- Carries shelf slides on the side wall of a laboratory refrigerator, at heights that the user chooses in steps of 40 mm or less. Two stand on each wall.
- Datum: the lowest of three M4 studs in the wall. The others are 650 and 1,300 mm above it. Each has an 8 mm spacer sleeve, 7 mm long, and a nut 8.1 mm over its corners.
- The wall is flat from 68 mm below the datum to 1,430 mm above it.
- Slides: their backs stand 8 mm from the wall. Their hooks are 1.5 mm thick with a neck 12 mm high. They reach 7 mm behind the slide's back, where they are 23.5 mm high, and are tilted in.
- Load: four shelves of 590 N, each on four hooks: 148 N a hook. When a loaded shelf is drawn out 400 mm, each of its two front hooks takes about 297 N.
- It is wiped with detergent and 70% ethanol, and must come off without removing the nuts.
- Quantity: 6,000 a year.

A shallow channel gives the hooks their room. The web stands 8 mm off the wall on two folded flanges, and the hooks hang in the space behind it. It is 30 mm wide, 47 mm with its foot, and 1,414 mm long, laser-cut and folded from 1 mm stainless 304, which stands the ethanol without a coating.

- **Slots:** forty-three, 4 x 18 mm, at 32.5 mm pitch. The height leaves 6 mm over the hook's neck for tilting it in, but is less than the hook's 23.5 mm, so a hanging slide cannot be pulled straight out.
- **Bearing:** a front hook presses on the slot's lower edge with up to 297 / (1.5 x 1) = 198 MPa.
- **Keyholes:** three, at the studs, in a foot 17 mm wide that lies flat on the wall. The 10 mm hole passes over the slackened nut. The upright then drops 10 mm and its 4.8 mm slot hangs on the stud. The nut clamps the foot to the wall.

A keyhole in the web would take the place of a slot: at three heights the step would be 65 mm and miss the 40 mm asked. So the flange toward the wall's other upright turns out into the foot, with the keyholes 24 mm from the slots' centre line. The web keeps all 43 slots and every step is 32.5 mm. One blank folds to either hand, and each wall takes one of each.

The wall's designer is asked to move the studs 24 mm as well, toward the wall's other upright, to leave out their spacers and to end them at most 6 mm off the wall. Foot and nut take 1 + 3.2 = 4.2 mm of that, and the slides' backs pass 2 mm in front of the studs.

The model, in build123d:

```python
"""Upright. z = 0 is its lower end, 65 mm below the datum stud; the web's front lies on x = 0 and the wall at x = 8.
This is the right-hand one of a wall, seen from the room; the left-hand one is its mirror image."""

from math import radians, tan
from build123d import *

SHEET = 1
CLEAR = 4.8
PITCH = 32.5
UPRIGHT_CELLS = 44
STUD_CELLS = (2, 22, 42)
UPRIGHT_W, UPRIGHT_D, SLOT, KEYHOLE = 30, 8, (4, 18), 10  # keyholes
FOOT, KEYHOLE_Y = 17, 24  # the foot lies on the wall and carries the keyholes, clear of the slots


def strip(points, t, radii=None):
    """Section of bent sheet. The metal lies left of the path; inside radii are one thickness unless given."""
    ways = [(Vector(b) - Vector(a)).normalized() for a, b in zip(points, points[1:])]
    stations = [(Vector(points[0]), ways[0])]
    for corner, a, b, r in zip(points[1:], ways, ways[1:], radii or [t] * len(ways)):
        setback = (r + t * (a.cross(b).Z > 0)) * tan(radians(a.get_angle(b) / 2))
        stations += [(Vector(corner) - a * setback, a), (Vector(corner) + b * setback, b)]
    stations.append((Vector(points[-1]), ways[-1]))
    near, far = [[at + Vector(-way.Y, way.X) * depth for at, way in stations] for depth in (0, t)]
    with BuildSketch() as section:
        with BuildLine():
            for k, way in enumerate(ways):
                for side in (near, far):
                    Line(side[2 * k:2 * k + 2])
                    if k:
                        TangentArc(side[2 * k], side[2 * k - 1], tangent=-way)
            Line(near[0], far[0])
            Line(near[-1], far[-1])
        make_face()
    return section.sketch


path = [(-UPRIGHT_W / 2 - FOOT, UPRIGHT_D - SHEET), (-UPRIGHT_W / 2, UPRIGHT_D - SHEET), (-UPRIGHT_W / 2, 0),
        (UPRIGHT_W / 2, 0), (UPRIGHT_W / 2, UPRIGHT_D)]

with BuildPart() as part:
    extrude(Rot(0, 0, -90) * strip(path, SHEET), (UPRIGHT_CELLS - 0.5) * PITCH, (0, 0, 1))
    with BuildSketch(Plane.YZ):
        with Locations(*[(0, PITCH * cell) for cell in range(1, UPRIGHT_CELLS)]):
            Rectangle(*SLOT)
        with Locations(*[(KEYHOLE_Y, PITCH * cell) for cell in STUD_CELLS]):  # keyholes pass over the slackened nuts
            SlotCenterPoint((0, -KEYHOLE / 2), (0, 0), CLEAR)
            with Locations((0, -KEYHOLE)):
                Circle(KEYHOLE / 2)
    extrude(amount=UPRIGHT_D, mode=Mode.SUBTRACT)  # through web and foot

result = part.part
```
